Design the arm that carries the front right rotor of a folding drone. Taking the hinge axis as x = y = 0 and the arm's underside there as z = 0, with the arm folded along +y and outboard toward -x, the motor's axis is at (-9.6, 76.7). The hinge post is 8.4 mm across with 0.8° of taper, between thrust faces 6.6 mm apart; the body's shoulder covers the arm at the upper face's height, out to about 20 mm from the hinge axis. The motor has an 18 mm bell and three M1.6 threads on a 10 mm circle in its base. A rib on the body stops the folded arm 10.5 mm inboard of the motor's axis; from y = 13 on the body's flank is at x = 2, and nothing may reach beyond x = -25. The arm opens by 118°, where a stop on the body meets the root's outboard wall from 5 to 14 mm along the root from the hinge. It houses a 3.5 mm square slider and its spring, which press on the post with up to 39 N, and five wires that leave inboard beside the hinge. A screwed cover, which carries a landing leg under the motor, closes it from below. The arm's tip takes a blade guard in a notch 4.6 mm wide. Full thrust is 1.3 N. We need 60,000 a year.

The arm has to be light, hold wires and come out of a plain two-part mould, so it is an ABS channel, open below, with 1.1 mm walls. The beam is 10.2 mm wide.

From the hinge the root leans 27° outboard, then bends on a 40 mm radius into a straight beam 9.4 mm off the hinge axis. That carries it past the flank.

Between the thrust faces only 6.4 mm of height is left, just where bending is greatest. There the top plate grows to 1.5 mm, and two inner ribs, 1.3 mm thick, run into the eye. They also flank the slider's channel, which thins them to about 1.05 mm there and draws downward with the rest. The eye has 1.3 mm of wall round an 8.6 mm bore, tapered like the post.

The motor sits on a round seat 21 mm across, whose side meets the body's rib. Its screws come from below, through a 1.1 mm floor.

The part in FreeCAD (millimetres):

```python
"""Front arm right."""

import math
import FreeCAD as App
import Part
from FreeCAD import Vector

WALL = 1.2
DRAFT = 1.0
FINE_DRAFT = 0.6
CORNER_R, ROOT_R = WALL / 2, 0.4  # inside corners between walls, and at the roots of ribs and bosses
SHUT_OFF = 3  # lean of an opening's edges, where steel shuts on steel
PILOT_D = 1.4
BOSS_D = 3.6
PILOT_DEPTH = 4.6
OFFSET, LEAN, MOTOR, STEP, RAMP, DIP, TAB = 9.4, 27, (9.6, 76.7), 21, (24, 30.5), 3.3, 44.3
ARM_HALF, ARM_WALL, ROOT_H, ROOT_PLATE, KNEE_R, CROWN_H, BLEND_R = 5.1, 1.1, 6.4, 1.5, 40, 10.4, 4
EYE_R = 5.6
POST_D = 8.4
POST_DRAFT = 0.8
HINGE_FIT = 0.2
BORE_LEAD = 0.4
ROOT_RIB, ROOT_RIB_PAST, ROOT_WEBS, RELIEF_FROM = (1.6, 2.9), 4, (7.2, 10.4), 10
ROOT_LANE = -3.45
HAIRLINE = 0.002
GATE = (1.7, 7.5)
SEAT_R, SEAT_FOOT, SEAT_TOP, SEAT_CHAMFER, MOTOR_Z, BUMP_AT, BUMP_R, BUMP_TOP = 10.5, -1.3, 6.7, 0.5, 5.1, 7.2, 6, 5.4
TAB_LENGTH = 7.6
TAB_H = 4.2
LEG_PLATE = 1.8
LEG_SCREW_R = 6.4
LEG_SCREW_TURN = 68
NOSE_W = 2.5
SLIDER_W = 3.5
SLIDER_PLAY = 0.1
SLIDER_SHOULDER, SLIDER_BACK, SLIDER_RANGE, DETENT_AIM = 6, 7.5, (-0.4, 1), 13  # along the root from the hinge
SPRING_FITTED = 7
SPRING_SEAT = SLIDER_BACK + SPRING_FITTED
BELL_D = 18
MOTOR_SCREW_R = 5
SIDES = (1, -1)


def slope(angle):
    return math.tan(math.radians(angle))


def turned(x, y, angle):
    c, s = math.cos(math.radians(angle)), math.sin(math.radians(angle))
    return x * c - y * s, x * s + y * c


def between(rows, at, column=1):
    """Straight-line value of a table's column at a value of its first."""
    a, b = next(((a, b) for a, b in zip(rows, rows[1:]) if at <= b[0]), rows[-2:])
    return a[column] + (b[column] - a[column]) * (at - a[0]) / (b[0] - a[0])


def oblong(x0, x1, y0, y1, r=0):
    return [(x0, y0, r), (x1, y0, r), (x1, y1, r), (x0, y1, r)]


def outline(points, z=0.0, inset=0.0):
    """A closed wire through corners (x, y) or (x, y, radius), set in by inset."""
    if sum(a[0] * b[1] - a[1] * b[0] for a, b in zip(points, [*points[1:], points[0]])) < 0:
        points = points[::-1]
    spots, corners = [Vector(p[0], p[1], z) for p in points], []
    for k, p in enumerate(points):
        a, b = (spots[k] - spots[k - 1]).normalize(), (spots[(k + 1) % len(spots)] - spots[k]).normalize()
        corner = spots[k] + Vector(-a.y - b.y, a.x + b.x, 0) * (inset / (1 + a.dot(b)))
        turn = math.atan2(a.cross(b).z, a.dot(b))
        if abs(turn) < 1e-6:
            continue  # in line with its neighbours
        if len(p) > 2 and p[2]:
            r = max(p[2] - math.copysign(1, turn) * inset, 0.2)
            reach = r * math.tan(abs(turn) / 2)
            corners.append((corner - a * reach, corner + (b - a).normalize() * (math.hypot(r, reach) - r), corner + b * reach))
        else:
            corners.append((corner,))
    edges = []
    for here, after in zip(corners, [*corners[1:], corners[0]]):
        if len(here) == 3:
            edges.append(Part.Arc(*here).toShape())
        edges.append(Part.LineSegment(here[-1], after[0]).toShape())
    return Part.Wire(edges)


def slab(points, z0, z1, draft=DRAFT, inset=0.0):
    """An outline drawn from z0 to z1, narrowing by the draft on its way."""
    height = abs(z1 - z0)
    if draft:
        return Part.makeLoft([outline(points, z0, inset), outline(points, z1, inset + height * slope(draft))], True, True)
    return Part.Face(outline(points, min(z0, z1), inset)).extrude(Vector(0, 0, height))


def peg(x, y, z0, z1, d, draft=DRAFT, seam=0):
    """A round boss or core pin, d across at z0, narrowing toward z1."""
    height = abs(z1 - z0)
    low, high = d / 2, d / 2 - height * slope(draft)
    if z1 < z0:
        low, high = high, low
    solid = Part.makeCone(low, high, height) if draft else Part.makeCylinder(d / 2, height)
    solid.Placement = App.Placement(Vector(x, y, min(z0, z1)), App.Rotation(Vector(0, 0, 1), seam))
    return solid


def block(x0, x1, y0, y1, z0, z1):
    return Part.makeBox(x1 - x0, y1 - y0, z1 - z0, Vector(x0, y0, z0))


def across(points, x0, x1):
    """A side outline (y, z) drawn along x."""
    spots = [Vector(x0, y, z) for y, z in points]
    return Part.Face(Part.makePolygon([*spots, spots[0]])).extrude(Vector(x1 - x0, 0, 0))


def spun(profile, x=0, y=0, seam=0):
    """A solid of revolution about an upright axis from a profile (radius, z)."""
    spots = [Vector(r, 0, z) for r, z in profile]
    solid = Part.Face(Part.makePolygon([*spots, spots[0]])).revolve(Vector(0, 0, 0), Vector(0, 0, 1), 360)
    solid.Placement = App.Placement(Vector(x, y, 0), App.Rotation(Vector(0, 0, 1), seam))
    return solid


def one(shape):
    return max(shape.Solids, key=lambda solid: solid.Volume)


def edges_at(shape, z):
    """The edges of a shape that lie at height z."""
    return [edge for edge in shape.Edges if all(abs(point.z - z) < 1e-4 for point in edge.discretize(3))]


def rounded(shape, radius=CORNER_R):
    """A block or room with the edges round its top rounded."""
    solid = one(shape)
    return one(solid.makeFillet(radius, max(solid.Faces, key=lambda face: face.CenterOfMass.z).Edges))


def footed(shape, z, radius=ROOT_R):
    """A rib or boss that is rounded into the roof at height z, in which its upper end lies."""
    half = 200
    plate = block(-half, half, -half, half, z, z + 20)
    joined = one(plate.fuse(shape))
    return one(joined.makeFillet(radius, [edge for edge in edges_at(joined, z) if edge.Length < half]).cut(plate))


def on_root(along, out):
    """A point so far along the straight root and so far outboard of its middle."""
    return turned(out, along, -LEAN)


def arm_line(s):
    """Place and heading of the arm's middle line at a length s from the hinge."""
    lean = math.radians(LEAN)
    reach = KNEE_R * math.tan(lean / 2)
    straight, knee_y = OFFSET / math.sin(lean) - reach, OFFSET / math.tan(lean) + reach
    if s <= straight:
        return (*on_root(s, 0), LEAN)
    left = lean - (s - straight) / KNEE_R
    if left > 0:
        return OFFSET - KNEE_R * (1 - math.cos(left)), knee_y - KNEE_R * math.sin(left), math.degrees(left)
    return OFFSET, knee_y - KNEE_R * left, 0


def beside(s, out):
    """A point so far outboard of the arm's middle line."""
    x, y, heading = arm_line(s)
    dx, dy = turned(out, 0, -heading)
    return x + dx, y + dy


def band(start, end, inner, outer):
    """A strip of the plan that follows the arm's middle line."""
    count = math.ceil((end - start) / 4)
    lengths = [start + (end - start) * k / count for k in range(count + 1)]
    return [*(beside(s, outer) for s in lengths), *(beside(s, inner) for s in lengths[::-1])]


def arm_plan(start, half):
    """The plan from a place on the root to the motor, so far to each side of the middle line."""
    knee, bend, y = OFFSET / slope(LEAN), half * slope(LEAN / 2), MOTOR[1]
    return [on_root(start, half), (OFFSET + half, knee - bend, KNEE_R + half), (OFFSET + half, y), (OFFSET - half, y),
            (OFFSET - half, knee + bend, KNEE_R - half), on_root(start, -half)]


def underside():
    return [(-20, 0), (RAMP[0], 0), (RAMP[1], -DIP), (MOTOR[1] - SEAT_R, SEAT_FOOT), (110, SEAT_FOOT)]


def under_arm():
    """All that lies below the arm's lower edge."""
    return across([*underside(), (110, -60), (-20, -60)], -30, 45)


def beam(inset=0.0):
    """The arm's round-backed beam, from the hinge into the motor seat."""
    crown = [(0, 8.4, 4.4), (STEP, CROWN_H, 4.9), (STEP + 15, CROWN_H - 0.3, 4.8), (MOTOR[1], 7, 3.4)]
    start, end, sections = -1.0 if inset else 0.0, MOTOR[1] - 3, []
    for k in range(15):
        x, y, heading = arm_line(start + (end - start) * k / 14)
        top, shoulder, foot = between(crown, y) - inset, between(crown, y, 2), -5 - inset
        low, high = (ARM_HALF - inset - z * slope(DRAFT) for z in (foot, shoulder))
        rise = top - shoulder
        back = Part.BSplineCurve()
        back.interpolate(Points=[Vector(high, 0, shoulder), Vector(0.76 * high, 0, shoulder + 0.68 * rise), Vector(0, 0, top),
                                 Vector(-0.76 * high, 0, shoulder + 0.68 * rise), Vector(-high, 0, shoulder)],
                         InitialTangent=Vector(-0.05, 0, 1), FinalTangent=Vector(-0.05, 0, -1))
        sides = Part.makePolygon([Vector(-high, 0, shoulder), Vector(-low, 0, foot), Vector(low, 0, foot), Vector(high, 0, shoulder)])
        section = Part.Wire([back.toShape(), *sides.Edges])
        section.Placement = App.Placement(Vector(x, y, 0), App.Rotation(Vector(0, 0, 1), -heading))
        sections.append(section)
    return Part.makeLoft(sections, True, False, False, 8)


def over_root(top, back=0.0):
    """What is cut from the beam's back to leave the root flat."""
    return across([(-10, top), (STEP + back, top), (STEP + back + 1.2, top + 6), (-10, top + 6)], -20, 30)


def bump_plan():
    """The motor seat's nose, which takes a blade guard."""
    x, y = MOTOR
    lean = math.asin((SEAT_R - 0.3 - BUMP_R) / BUMP_AT)
    tip, foot = BUMP_AT + BUMP_R / math.sin(lean), 4.5
    half = (tip - foot) * math.tan(lean)
    return [(x + half - 1, y + 1), (x + half, y + foot), (x, y + tip, BUMP_R), (x - half, y + foot), (x - half + 1, y + 1)]


def seat_blends():
    """Round the corners where the beam's flanks run into the motor seat, and fade out toward its back."""
    (x, y), blends = MOTOR, []
    for way in SIDES:
        cx = OFFSET + way * (ARM_HALF + BLEND_R)
        cy = y - math.sqrt((SEAT_R + BLEND_R) ** 2 - (cx - x) ** 2)
        wheel = spun([(0, -3), (BLEND_R + 0.05, -3), (BLEND_R + 0.2, 3), (BLEND_R + 2, 6), (0, 6)], cx, cy, 90 - 90 * way)
        blends.append(one(slab([(cx, cy), (x, y), (OFFSET, cy)], -2, 5.6, 0).cut(wheel)))
    return blends


def cover_screws():
    return [(OFFSET, y) for y in (RAMP[1] + 4, MOTOR[1] - 14)]


def leg_screws():
    """Either side of a leg; with the nearer cover screw they hold it on three points."""
    return [tuple(a + b for a, b in zip(MOTOR, turned(0, LEG_SCREW_R, way * LEG_SCREW_TURN))) for way in SIDES]


def motor_screws():
    return [turned(0, MOTOR_SCREW_R, 120 * k) for k in range(3)]


def cover_seat(y):
    """Height at which the cover's boss meets the arm's."""
    return between(underside(), y) + 2.6


def tab_notch():
    low, half = between(underside(), TAB), TAB_LENGTH / 2
    return across([(TAB - half - 0.4, low - 3), (TAB + half + 0.4, low - 3), (TAB + half, low + TAB_H), (TAB - half, low + TAB_H)],
                  OFFSET - 8, OFFSET + 8)


def wire_gate():
    """The gap in the root's inboard wall through which the wires leave."""
    return slab([on_root(along, out) for out, along, _ in oblong(-8, -3, *GATE)], -1, ROOT_H - ROOT_PLATE, SHUT_OFF)


def arm_room(inset=ARM_WALL):
    x, y = MOTOR
    top = ROOT_H - ROOT_PLATE
    channel = beam(inset).cut(over_root(top, inset)).cut(peg(x, y, MOTOR_Z - inset, 15, BELL_D + 1.4 + 2 * inset, 0))
    # Under the root's flat back, where the arm bends most, the corners are rounded
    root = rounded(slab(arm_plan(-1, ARM_HALF - inset + 0.07), -6, top), ARM_WALL / 2)
    channel = channel.cut(block(-20, 30, -20, STEP + inset, -9, 20))
    channel = channel.fuse(root.common(block(-20, 30, -20, STEP + inset + 1, -9, 20))).removeSplitter()
    return [one(channel), rounded(peg(x, y, -6, MOTOR_Z - inset, 2 * (SEAT_R - inset + 0.08), seam=-90)),
            rounded(slab(bump_plan(), -6, MOTOR_Z - inset - 0.3, inset=inset - 0.08))]


def guard_notch(more=0.0):
    x, y = MOTOR
    return slab(oblong(x - 2.3, x + 2.3, y + BUMP_AT + BUMP_R - 1.3, y + 20), 1.2 - more, 8, -2, inset=-more)


def on_detent(along, out=0.0):
    """A point so far along the detent's channel, which runs from the hinge toward the arm's middle line."""
    return turned(out, along, -math.degrees(math.atan2(*arm_line(DETENT_AIM)[:2])))


def detent_strip(start, end, wide):
    return [on_detent(along, out) for out, along, _ in oblong(-wide / 2, wide / 2, start, end)]


def root_ribs():
    """Two ribs carry the arm's bending into the eye and flank the detent; two webs back the wall where it meets the stop."""
    inner, outer = ROOT_RIB
    plans = [*(band(3, STEP + ROOT_RIB_PAST, way * inner, way * outer) for way in SIDES),
             detent_strip(3, SLIDER_SHOULDER, SLIDER_W + 1), detent_strip(SPRING_SEAT - 0.3, SPRING_SEAT + WALL, SLIDER_W + 1),
             *(band(s - 0.55, s + 0.55, outer - 0.3, ARM_HALF - 0.6) for s in ROOT_WEBS)]
    inside = beam(ARM_WALL / 2).cut(over_root(ROOT_H - ROOT_PLATE / 2, ARM_WALL / 2))
    ribs, under_plate = [slab(plan, 0, CROWN_H, -0.5) for plan in plans], block(-20, 30, 0, STEP + 1, -1, CROWN_H)
    roots = [footed(rib.common(block(-20, 30, 0, 40, 0, ROOT_H)), ROOT_H - ROOT_PLATE).common(under_plate) for rib in ribs[:2]]
    return [*(one(rib.common(inside)) for rib in ribs), *roots]


def root_seam():
    """The hairline seam between the roof and the rounded root on the inboard rib's outer side."""
    top = ROOT_H - ROOT_PLATE
    flank = ROOT_RIB[1] + top * slope(0.5)
    strip = slab(band(3, STEP + ROOT_RIB_PAST, -flank, -flank - ROOT_R + 0.015), top + HAIRLINE, top + 2 * HAIRLINE, 0)
    strip = strip.common(block(-20, 30, 0, STEP + 0.99, 0, ROOT_H))
    return one(strip.cut(peg(0, 0, ROOT_H, -7, 2 * EYE_R - 0.15, FINE_DRAFT)))


def detent_room():
    """The slider's window in the eye, the channel behind it, and the seat of the cover's tongue that closes it."""
    top = ROOT_H - ROOT_PLATE
    return [slab(detent_strip(3, SLIDER_SHOULDER, NOSE_W + 2 * SLIDER_PLAY), top, -1, -0.5),
            slab(detent_strip(SLIDER_SHOULDER + SLIDER_RANGE[0], SPRING_SEAT, SLIDER_W + 2 * SLIDER_PLAY), top, -1, -0.5),
            slab(band(RELIEF_FROM, STEP + ROOT_RIB_PAST + 1, ROOT_LANE, ROOT_RIB[0] + 0.1), ARM_WALL, -1, 0)]


def arm_body():
    x, y = MOTOR
    whole = beam()
    piece = whole.cut(over_root(ROOT_H)).cut(peg(x, y, SEAT_TOP - 0.3, 15, BELL_D + 1.4, -DRAFT))
    rim = SEAT_R - (SEAT_TOP - SEAT_FOOT) * slope(DRAFT)
    seat = spun([(0, SEAT_FOOT), (SEAT_R, SEAT_FOOT), (rim, SEAT_TOP - SEAT_CHAMFER), (rim - SEAT_CHAMFER, SEAT_TOP), (0, SEAT_TOP)],
                x, y, -90)
    piece = piece.fuse([seat, slab(bump_plan(), SEAT_FOOT, BUMP_TOP), *seat_blends(),
                        peg(0, 0, 0, ROOT_H, 2 * EYE_R, FINE_DRAFT, 90 - LEAN)]).removeSplitter()
    piece = piece.cut(under_arm()).removeSplitter()
    channel, seat, nose = arm_room()
    eye = peg(0, 0, ROOT_H, -7, 2 * EYE_R - 0.15, FINE_DRAFT)
    piece = piece.cut([one(channel.cut(eye)), seat, one(nose.cut(guard_notch(1.0))), one(wire_gate().cut(eye))]).removeSplitter()
    piece = piece.cut([guard_notch(), tab_notch(), peg(x, y, MOTOR_Z, SEAT_TOP + 1, BELL_D - 1.8, -DRAFT)]).removeSplitter()
    # The hinge's bore tapers as its post does, and has a lead-in
    piece = piece.fuse(root_ribs()).removeSplitter()
    bore = (POST_D + HINGE_FIT) / 2
    ahead_x, ahead_y = on_detent(1)
    piece = piece.cut([spun([(0, 0), (bore + BORE_LEAD, 0), (bore, BORE_LEAD), (bore - ROOT_H * slope(POST_DRAFT), ROOT_H), (0, ROOT_H)],
                            seam=math.degrees(math.atan2(ahead_y, ahead_x))),
                       *detent_room()]).removeSplitter()
    # Cover bosses, motor screw holes, shaft and lead holes
    for bx, by in cover_screws():
        upright = Part.makeLine(Vector(bx, by, 0), Vector(bx, by, 20))
        roof = max(vertex.Z for vertex in upright.common(whole).Vertexes)
        piece = piece.fuse(peg(bx, by, cover_seat(by), roof - 0.7, BOSS_D, -FINE_DRAFT))
        piece = piece.cut(peg(bx, by, cover_seat(by), cover_seat(by) + PILOT_DEPTH, PILOT_D, FINE_DRAFT))
    for bx, by in leg_screws():
        piece = piece.fuse(footed(peg(bx, by, SEAT_FOOT + LEG_PLATE, MOTOR_Z - 0.6, BOSS_D - 0.1, -FINE_DRAFT), MOTOR_Z - ARM_WALL))
        piece = piece.cut(peg(bx, by, SEAT_FOOT + LEG_PLATE, MOTOR_Z + 0.1, PILOT_D, FINE_DRAFT))
    piece = piece.cut([*(peg(x + dx, y + dy, 0, SEAT_TOP, 1.8, 0) for dx, dy in motor_screws()), peg(x, y, 0, SEAT_TOP, 3.6, 0),
                       slab(oblong(x - 1.6, x + 1.6, y - 7.6, y - 4.6, 1), 2, SEAT_TOP, 0)])
    return one(one(piece.removeSplitter()).cut(root_seam()))


shape = arm_body()

result = shape.mirror(Vector(0, 0, 0), Vector(1, 0, 0))
Part.show(result)
```
